We need 4,000 driven wheels a year for a small toy that rolls on classroom floors. The axle runs 30 mm above the floor.

Each wheel sits on a plastic shaft end: 5.4 mm diameter with two flats 3.7 mm apart. Take the shoulder where the flats begin as the datum; the shaft's tip is 6.4 mm outboard of it. The shoulder is 5.6 mm in diameter. On one side of the toy a fixed 4 mm peg stands 11.25 mm from the axis and ends 0.6 mm inboard of the datum. The same wheel must suit both sides.

The motor stalls at 0.04 N m, and one wheel may have to take all of it. A child leaning on the toy can put 50 N on one wheel. An adult must be able to push the wheel on and pull it off without tools. The rooms are dry.

Torque, grip and a clear stop all have to come from a plain push-on hub. The wheel is a 60 mm disc of 8 mm MDF, routed with hub and rim in one set-up so that it runs true.

The socket is 6.4 mm deep and 3.8 mm across, 0.1 mm over the shaft's flats. Straight sides 3.5 mm long carry the stall torque at about 3 MPa. Its corners are relieved for a 2 mm cutter, which leaves a rib at each end, 0.1 mm tight. The ribs grip with about 5.5 mm2 x 25 MPa x 0.4 = 55 N, still to be tested.

The wheel stops on the shoulder and, at the same depth, on the tip. Behind the step only a 4.8 x 3.6 mm slot goes through. A ring groove 6 mm wide and 2.5 mm deep faces the peg, so a wheel forced too far inward still turns free.

The part in build123d (millimetres):

```python
"""Rear wheel. The face that goes toward the body is on top."""

import math
from build123d import *

WHEEL_D = 60
WHEEL_T = 8
HUB_SLOT = (4.8, 3.6)  # rear hub, on the outer face; the shaft's tip stops on the step behind it
SOCKET_PLAY, SOCKET_R = 0.1, 1.1  # rear hub: over the shaft's flats; corners for a 2 mm cutter
SOCKET_CRUSH = 0.1  # of the rib at each end of the socket: the wheel goes on with about 55 N
SOCKET_LEAD_IN = 0.3
PEG_GROOVE_W, PEG_GROOVE_DEPTH = 6, 2.5  # keeps the rear wheel off the gearbox's side peg
RIB_R = 0.3  # crest of a crush rib
SHAFT_D, SHAFT_FLATS = 5.4, 3.7  # TT motor output shaft, double D
SHAFT_FLAT_L = 6.4  # the wheel stops on the shoulder where the flats end
MODULE = 0.5
LAST_PINION_TEETH = 9
OUTPUT_TEETH = 36
PIN_Y = MODULE * (LAST_PINION_TEETH + OUTPUT_TEETH) / 2
DOWN = (Align.CENTER, Align.CENTER, Align.MAX)


def hub_slot():
    with BuildSketch() as slot:
        SlotOverall(*HUB_SLOT, rotation=90)
    return slot.sketch


def hub_socket():
    """For the TT motor's shaft: the flats slide and drive, the corners are relieved, and the rib left at each end grips."""
    lane = (SHAFT_FLATS + SOCKET_PLAY) / 2 - SOCKET_R
    flat = SHAFT_D / 2 - SOCKET_CRUSH + RIB_R - math.sqrt((SOCKET_R + RIB_R) ** 2 - lane**2)
    with BuildSketch() as socket:
        with GridLocations(2 * lane, 0, 2, 1):
            SlotCenterToCenter(2 * flat, 2 * SOCKET_R, rotation=90)
        fillet([v for v in socket.vertices() if abs(v.X) < RIB_R], RIB_R)
    return socket.sketch


def hub_mouth():
    """The lead-in runs round the flats and over both ribs."""
    with BuildSketch() as mouth:
        RectangleRounded(SHAFT_FLATS + SOCKET_PLAY, SHAFT_D - 2 * SOCKET_CRUSH, SOCKET_R)
    return mouth.sketch


with BuildPart() as wheel:
    Cylinder(WHEEL_D / 2, WHEEL_T, align=DOWN)
    extrude(hub_mouth(), amount=-SHAFT_FLAT_L, mode=Mode.SUBTRACT)
    chamfer(wheel.faces().sort_by(Axis.Z)[-1].inner_wires()[0].edges(), SOCKET_LEAD_IN)
    extrude(hub_socket(), amount=-SHAFT_FLAT_L, mode=Mode.SUBTRACT)
    extrude(hub_slot(), amount=-WHEEL_T, mode=Mode.SUBTRACT)
    with BuildSketch():
        Circle(PIN_Y + PEG_GROOVE_W / 2)
        Circle(PIN_Y - PEG_GROOVE_W / 2, mode=Mode.SUBTRACT)
    extrude(amount=-PEG_GROOVE_DEPTH, mode=Mode.SUBTRACT)

result = wheel.part
```
